In a linear module, this shaft carries the toothed pulley that pulls the belt. Take the pulley's middle as datum. The pulley has a 12 mm bore with a 4 mm keyway and is 19 mm wide over its flanges. Two flanged ball bearings, 12 x 24 x 6, sit in the housing with their outer faces 26.5 mm to each side, and the shaft must be held endways by them. On one side a coupling hub or pulley with the same bore drives it, on two shafts of three through the same keyway and on the third by clamping; the coupling's hub lies between 33 and 47 mm, and the shaft may not pass 47. The other side should end within 35 mm. The belt force reaches 350 N on a 15.9 mm radius, with frequent reversals. The yearly need is 180.

The torque is 350 x 0.0159 = 5.6 N·m, and it reverses, so there is a key seat under both hubs. At the keyways I count only a 9.5 mm core: 16 x 5600 / (π x 9.5³) = 33 MPa. The belt also bends the shaft as it turns. With the belt's tension I count 700 N, midway between bearings whose middles are 47 mm apart: 700 x 47 / 4 = 8200 N·mm, and 32 x 8200 / (π x 9.5³) = 97 MPa. Together that makes √(97² + 3 x 33²) = 113 MPa, under half of the 250 MPa or so that C45 stands in alternating bending.

The shaft is turned from bar at one diameter, 12 mm, so the pulley slides on and the bearings are pressed on from either end. Turning it between collet and centre lets both bearing seats run true to each other. Circlip grooves start 26.5 mm to each side of the middle, and the rings bear on the bearings' outer faces, so no shoulder is needed.

It ends at 47 mm on the driven side, flush with the coupling's hub, and at 29.5 mm on the other, which leaves 1.9 mm of steel beyond the groove. The key seats are 4 wide and 2.5 deep: 16 long under the pulley and 12 long under the hub. They lie in line, so both are milled in one clamping.

CAD program (CadQuery, mm):

```python
"""Drive shaft."""

import cadquery as cq

LEAD_IN = 0.5
KEYWAY = (4, 2.5)  # DIN 6885, for a 12 mm shaft: width, depth in the shaft
SHAFT_D = 12
SHAFT_OUT = 47
SHAFT_END = 29.5
SHAFT_CLIP = 26.5
PULLEY_KEY = (0, 16)
NEAR_KEY = (39, 12)


def groove(z0, z1, d):
    return (
        cq.Workplane("XY", origin=(0, 0, min(z0, z1)))
        .circle(d / 2 + 4)
        .circle(d / 2)
        .extrude(abs(z1 - z0))
    )


def key_seat(d, middle, length):
    """On the -x side of a shaft along z."""
    width, deep = KEYWAY
    return (
        cq.Workplane("YZ", origin=(deep - d / 2, 0, middle))
        .slot2D(length, width, 90)
        .extrude(-width)
    )


def pulley_shaft(start, *keys):
    shaft = (
        cq.Workplane("XY", origin=(0, 0, start))
        .circle(SHAFT_D / 2)
        .extrude(SHAFT_OUT - start)
        .faces("<Z or >Z")
        .edges()
        .chamfer(LEAD_IN)
    )
    for s in (-1, 1):
        shaft = shaft.cut(groove(s * SHAFT_CLIP, s * (SHAFT_CLIP + 1.1), 11.5))  # DIN 471, 12 x 1
    for middle, length in keys:
        shaft = shaft.cut(key_seat(SHAFT_D, middle, length))
    return shaft


result = pulley_shaft(-SHAFT_END, PULLEY_KEY, NEAR_KEY)
```
